This is the resting place for a robotic arm's elbow, which comes down into it by motor and must not be scratched.

The datum is the middle of the pad's base; x points away from the arm's shoulder, z up.

- The foot below is 41 × 32 mm (x, y). Its M4 screws come up at (±11, 2) and reach 10.5 mm into the pad.
- The elbow's housing is 66 mm across. Its axis rests at x = 15, z = 59 and runs along y. The housing covers y = −19 to 17.
- A 70 mm rim on the elbow starts at y = −17 and may arrive a few millimetres off.
- A 10 mm wide rib stands 3.5 mm out of the housing, toward −x and 10° above level.
- The elbow descends on an arc, drifting 0.16 mm toward −x for each millimetre down.
- A key must pass from above to an M5 screw at (0, −20).
- Load 30 N; −30 °C at times. Two a year.

PTFE is soft, slides without grease and stays tough in the cold. It creeps under load, but even on a strip 1 mm wide along the saddle's 28 mm, 30 N is only some 1.1 MPa. It is milled from block.

The saddle's radius is 33.2 mm, 0.2 mm more than the housing's. Its wall rises to z = 48 on the shoulder side only, because the elbow drifts that way as it comes down. The wall ends 11 mm below the axis and so stays clear of the rib. The outer side is low, with an R6 nose, and lets the elbow in.

The front face lies just 1 mm from the rim. A 4 mm conical lead-in on the saddle's front edge guides the rim past if the arm arrives a little off.

A 12 mm flute down the front lets the key through. The M4 threads are 13 mm deep and end well below the saddle.

The part in FreeCAD (millimetres):

```python
"""Short cradle pad."""

import math

import FreeCAD as App
import Part
from FreeCAD import Vector

PITCH = {1.6: 0.35, 2: 0.4, 2.5: 0.45, 3: 0.5, 4: 0.7, 5: 0.8, 6: 1, 8: 1.25}  # ISO 261 coarse
TAP_DRILL = {1.6: 1.25, 2: 1.6, 2.5: 2.05, 3: 2.5, 4: 3.3, 5: 4.2, 6: 5, 8: 6.8}
DRILL_POINT = 140
SHORT_BLOCK = (41, 32, 19)
SHORT_SCREWS, SHORT_SCALLOP, SHORT_PAD_SCREWS = ((0, -20), (49, 21), (-49, 21)), 12, ((-11, 2), (11, 2))
SHORT_PAD_H, SHORT_SADDLE, SHORT_NOSE, SHORT_LEAD, SHORT_CORNER = 48, (15, 59, 33.2), 6, 4, 1.5  # saddle: x, z, radius


def tan(a):
    return math.tan(math.radians(a))


def arc(start, end, centre, radius):
    """The shorter arc from start to end."""
    middle = centre + ((start + end) * 0.5 - centre).normalize() * radius
    return Part.Arc(start, middle, end).toShape()


def tapped(places, thread, depth):
    """Cutters for blind tapped holes, going up from the bottom face."""
    pilot = TAP_DRILL[thread]
    pilot_depth = depth + 2 * PITCH[thread]
    point = pilot / 2 / tan(DRILL_POINT / 2)
    profile = Part.makePolygon([
        Vector(0, 0, 0),
        Vector(thread / 2, 0, 0),
        Vector(thread / 2, 0, depth),
        Vector(pilot / 2, 0, depth),
        Vector(pilot / 2, 0, pilot_depth),
        Vector(0, 0, pilot_depth + point),
        Vector(0, 0, 0),
    ])
    cutter = Part.Face(profile).revolve(Vector(0, 0, 0), Vector(0, 0, 1), 360)
    return [cutter.translated(Vector(x, y, 0)) for x, y in places]


BACK = Vector(0, 1, 0)


def short_pad_holes():
    return tapped(SHORT_PAD_SCREWS, 4, 13)


def make_short_pad():
    """The stowed elbow's housing lies in its saddle; the chamfer in front leads the elbow bracket's lip past."""
    (w, depth, _), (x, z, r) = SHORT_BLOCK, SHORT_SADDLE
    front = -depth / 2
    saddle = Vector(x, front, z)

    # the nose is tangent to the right side and to the saddle
    nose_x = w / 2 - SHORT_NOSE
    nose = Vector(nose_x, front, z - math.sqrt((r + SHORT_NOSE) ** 2 - (x - nose_x) ** 2))
    nose_start = Vector(w / 2, front, nose.z)
    nose_end = nose + (saddle - nose) * (SHORT_NOSE / (r + SHORT_NOSE))
    saddle_end = Vector(x - math.sqrt(r ** 2 - (z - SHORT_PAD_H) ** 2), front, SHORT_PAD_H)

    sides = Part.makePolygon([
        saddle_end,
        Vector(-w / 2 + SHORT_CORNER, front, SHORT_PAD_H),
        Vector(-w / 2, front, SHORT_PAD_H - SHORT_CORNER),
        Vector(-w / 2, front, 0),
        Vector(w / 2, front, 0),
        nose_start,
    ])
    side = Part.Wire(sides.Edges + [
        arc(nose_start, nose_end, nose, SHORT_NOSE),
        arc(nose_end, saddle_end, saddle, r),
    ])
    pad = Part.Face(side).extrude(BACK * depth)

    pad = pad.cut(Part.makeCone(r + SHORT_LEAD, r - SHORT_LEAD, 2 * SHORT_LEAD, saddle, BACK))
    pad = pad.cut(Part.makeCylinder(SHORT_SCALLOP / 2, SHORT_PAD_H, Vector(*SHORT_SCREWS[0], 0)))  # way for the key
    pad = pad.cut(short_pad_holes())
    return pad.removeSplitter()


result = make_short_pad()
Part.show(result)
```
